This member carries the front left motor of a spraying drone out from its folding hinge. Measured along the arm from the hinge pin, a root socket of 35.2 mm bore, in which it is glued, runs from 58 to 118 mm, with a 4 mm cross pin at 102 mm that stands square to the hinge pin. The hinge pin leans 5 degrees about the arm from the motor's axis, its top to the left as seen from the hinge toward the motor. The motor's mount grips a 35 mm round from 478 to 623 mm, and an M4 bolt parallel to the motor's axis passes through it at 519 mm. The motor's axis is at 665 mm and lifts with up to 132 N. A 10 mm bundle of cables must run inside from end to end. The air carries crop chemicals. Yearly need: 20,000.

Lift bends the arm most at the mouth of the root socket, 547 mm from the motor: 132 × 547 = 72 N·m. Both neighbours fit a 35 mm round, so wall and material are what I can choose.

A 1.5 mm wall in 6061-T6 has a section modulus of 1,268 mm³, which gives 57 MPa, far under the alloy's yield of about 240. The motor rises about 5 mm at full lift. The tube weighs 0.24 kg and leaves a 32 mm bore for the cables.

It is sawn to 565 mm, from the socket's floor to the end of the mount, and drilled in a jig. The 4 mm hole sits 44 mm from the inner end, the 4.2 mm hole 461 mm from it. Seen from the inner end, the 4 mm hole is turned 85 degrees clockwise from the other, because the hinge leans 5. That also puts the pin's hole near the neutral plane, where lift hardly stresses it. Copper sprays pit bare aluminium, so the tube is painted outside after drilling, except on the 60 mm that are glued, which are masked. A coat of 0.05 mm adds 4 g and makes the round 35.1 mm, which the mount's clamp takes up.

CAD program (FreeCAD, mm):

```python
"""Side arm tube front left."""

import FreeCAD as App
import Part
from FreeCAD import Vector

SIDE_ARM, END_ARM, SWEEP = 665, 316, 16
ARMS = {
    "nose": ((0, -373, 535), -90, -5, 90, END_ARM, 1),
    "front left": ((-195, -250, 583), 180 + SWEEP, -1, -5, SIDE_ARM, -1),
    "rear left": ((-195, 250, 530), 180 - SWEEP, 3.5, 172, SIDE_ARM, 1),
    "tail": ((0, 373, 607), 90, 5, 90, END_ARM, -1),
    "rear right": ((195, 250, 530), SWEEP, 3.5, 8, SIDE_ARM, 1),
    "front right": ((195, -250, 583), -SWEEP, -1, 185, SIDE_ARM, -1),
}
TUBE_D = 35  # bare; painted outside after drilling, except on the 60 that are glued
TUBE_WALL = 1.5
TUBE_X = 58
ROLL_PIN_X, ROLL_PIN_D = 102, 4  # clocks the tube, and so the rotor's axis, and backs up the glue
TUBE_END = -42
LOCATING_X = -146


def arm_tube(arm):
    """The roll pin's hole is turned with the arm's hinge, so each side arm has its own tube."""
    length, roll = ARMS[arm][4], ARMS[arm][3]
    start, along = Vector(TUBE_X, 0, 0), Vector(1, 0, 0)
    tube_length = length + TUBE_END - TUBE_X
    tube = Part.makeCylinder(TUBE_D / 2, tube_length, start, along)
    tube = tube.cut(Part.makeCylinder(TUBE_D / 2 - TUBE_WALL, tube_length, start, along))
    locating_hole = Part.makeCylinder(2.1, 40, Vector(length + LOCATING_X, 0, -20))
    roll_pin_hole = Part.makeCylinder(ROLL_PIN_D / 2, 40, Vector(ROLL_PIN_X, 0, -20))
    roll_pin_hole.rotate(Vector(0, 0, 0), along, roll + 90)
    return tube.cut(locating_hole).cut(roll_pin_hole)


arm = "front left"

result = arm_tube(arm)
Part.show(result)
```
